Two scissor blades need a permanent pivot. Datum: the plane where they slide, z = 0, on the pivot axis.

- Lower blade: z = −1.8 to 0, with a 2.5 mm hole. The pivot must be fixed tight in it.
- Upper blade: z = 0 to 1.8, with a 3.2 mm hole. It must turn freely, with about 0.1 mm of play.
- On the upper blade lies a dished spring ring, 5.2 mm outside and 3.2 mm inside. It is 0.36 mm high when free and 0.25 mm when flat. The pivot must cover it and hold it at about 0.26 mm, where it pushes back with 80 N.
- Side load between the blades: 630 N at worst.
- Everything goes on from above; only the far end can be worked afterwards.
- It must never come loose, as a pet could swallow it.
- Wet use, with a little oil. 200,000 a year.

One rivet has to be tight in one blade and free in the other, so it is stepped. The 3.1 mm journal carries the upper blade, and its shoulder seats on the lower one, round a 2.45 mm shank.

At the step the shank sees 630 / 4.7 mm² = 134 MPa in shear. Stainless 304 wire that yields at 300 MPa bears about 170, and is still soft enough to head and roll. The seated shoulder takes part of the bending there, which has to be tested.

The tail is hollow, with a 1.7 mm bore, so it rolls outward to 3.4 mm and locks over the 2.5 mm hole. The bore reaches only 0.4 mm into the blade and leaves the loaded step solid.

The journal's set length is 1.8 + 0.26 = 2.06 mm. It is headed slightly long. The setting press shortens it until the spring ring is flat, and it springs back by about 0.01 mm, so scatter from heading largely drops out.

The domed head is 5.2 mm across, to cover the ring, and 1.3 mm high.

The model, in FreeCAD:

```python
"""Rivet. As set: the lower blade is clamped between shoulder and tail; the upper one turns on the journal."""

import math

import FreeCAD as App
import Part
from FreeCAD import Vector

BLADE_T = 1.8
PIVOT_HOLE = 3.2  # in the upper blade
RIVET_HOLE = 2.5  # in the lower blade
HEAD_D, HEAD_H, HEAD_RIM, HEAD_R = 5.2, 1.3, 0.4, 0.4
WASHER_FITTED = 0.26
JOURNAL_D, JOURNAL_L = PIVOT_HOLE - 0.1, BLADE_T + WASHER_FITTED
SHANK_D = RIVET_HOLE - 0.05
TAIL_D, TAIL_H, TAIL_R = 3.4, 0.4, 0.3  # the hollow end, rolled over under the lower blade
TAIL_BORE, TAIL_SINK = 1.7, 0.4  # the hollow, and how far it reaches into that blade

journal, shank, bore, roll = JOURNAL_D / 2, SHANK_D / 2, TAIL_BORE / 2, -BLADE_T - TAIL_H
sink = TAIL_SINK - BLADE_T
rim, top = JOURNAL_L + HEAD_RIM, JOURNAL_L + HEAD_H
dome_r = ((HEAD_D / 2) ** 2 + (top - rim) ** 2) / (2 * (top - rim))
dome_mid = Vector(HEAD_D / 4, 0, top - dome_r + math.sqrt(dome_r**2 - (HEAD_D / 4) ** 2))


def circles_at(shape, *heights):
    """The full circles of a turned shape that lie at the given heights."""
    return [
        e
        for e in shape.Edges
        if len(e.Vertexes) == 1 and min(abs(e.Vertexes[0].Z - z) for z in heights) < 0.01
    ]


outline = Part.makePolygon(
    [
        Vector(0, 0, top),
        Vector(0, 0, sink),
        Vector(bore, 0, sink),
        Vector(bore, 0, roll),
        Vector(TAIL_D / 2, 0, roll),
        Vector(TAIL_D / 2, 0, -BLADE_T),
        Vector(shank, 0, -BLADE_T),
        Vector(shank, 0, 0),
        Vector(journal, 0, 0),
        Vector(journal, 0, JOURNAL_L),
        Vector(HEAD_D / 2, 0, JOURNAL_L),
        Vector(HEAD_D / 2, 0, rim),
    ]
)
dome = Part.Arc(Vector(HEAD_D / 2, 0, rim), dome_mid, Vector(0, 0, top)).toShape()
profile = Part.Face(Part.Wire(outline.Edges + [dome]))
rivet = profile.revolve(Vector(0, 0, 0), Vector(0, 0, 1), 360)

# the rolled tail and the bottom of its hollow
rivet = rivet.makeFillet(TAIL_R, circles_at(rivet, roll, sink))

# the rim of the head
rivet = rivet.makeFillet(HEAD_R, circles_at(rivet, rim))

result = rivet
Part.show(result)
```
